A depth camera of 0.97 kg looks forward from a robot's mast and must return to the same heading after it has been taken off. Sizes run forward from the axis of the 30 mm square mast. The camera's 1/4-20 socket, 5.5 mm deep, lies at 73 mm; its base is 96 mm wide, with a straight rear edge at 41 mm. The screw is 12.7 mm long and has a 2 mm washer.

Support comes from a bracket below, fixed to the mast's front face, 28 mm wide, with M6 clearance holes at 33 and 55 mm. Rough ground can raise the camera's load to 50 N. Sixty a year are needed for dry outdoor use.

The camera screw fixes the thickness. Of its 12.7 mm, the washer takes 2 and a 6 mm plate takes 6, which leaves 4.7 mm in a socket 5.5 deep. A 5 mm plate would let the screw bottom before it clamps. Six millimetres also gives the two M6 bracket threads enough depth, so no nuts lie under the camera.

One screw alone would let the camera turn. Two 4 mm pins, 80 mm apart and 39 mm ahead of the mast's axis, touch the base's rear edge; the user pushes the camera back against them and tightens. Their holes are reamed for a press fit.

The plate is 120 mm wide under the camera and narrows to 56 mm at the mast. It is laser-cut from aluminium 5052-H32, tapped and anodised, with no bends.

The model, in FreeCAD:

```python
"""Camera shelf. The origin is on the mast's axis, in the plate's underside; forward is -x.

MAST_X, SHELF_X, CAMERA_X and CAMERA_SCREW_X are measured from the robot's drive axle, 55 mm ahead of the mast's axis.
"""

import FreeCAD as App
import Part
from FreeCAD import Vector

SIDES = (-1, 1)  # left, right
TRIPOD_CLEAR = 6.8
MAST_X = 55
MAST = 30
BRACKET_W = 28
SHELF_BRACKET_HOLES = (40, 18)
SHELF_T = 6
SHELF_X = -36
SHELF_HALF = 60
CAMERA_X = -50
CAMERA_SCREW_X = -18
CAMERA_BASE = (64, 96, 12)
DOWEL = (4, 10)
CAMERA_PIN_Y = 40
SHELF_TAPS = [(-MAST / 2 - along, 0) for along in SHELF_BRACKET_HOLES]
CAMERA_PINS = [(CAMERA_X + CAMERA_BASE[0] + DOWEL[0] / 2 - MAST_X, side * CAMERA_PIN_Y) for side in SIDES]  # the camera's base is pushed back against them

front, back = SHELF_X - MAST_X, -MAST / 2
points = [(front, -SHELF_HALF), (back - 26, -SHELF_HALF), (back, -BRACKET_W), (back, BRACKET_W), (back - 26, SHELF_HALF), (front, SHELF_HALF)]
outline = Part.makePolygon([Vector(x, y, 0) for x, y in points + points[:1]])
shelf = Part.Face(outline).extrude(Vector(0, 0, SHELF_T))
shelf = shelf.makeFillet(5, [e for e in shelf.Edges if e.BoundBox.ZLength > SHELF_T / 2])

holes = [Part.makeCylinder(TRIPOD_CLEAR / 2, SHELF_T, Vector(CAMERA_SCREW_X - MAST_X, 0, 0))]
holes += [Part.makeCylinder(6 / 2, SHELF_T, Vector(x, y, 0)) for x, y in SHELF_TAPS]
holes += [Part.makeCylinder(DOWEL[0] / 2, SHELF_T, Vector(x, y, 0)) for x, y in CAMERA_PINS]
shelf = shelf.cut(holes)

result = shelf
Part.show(result)
```
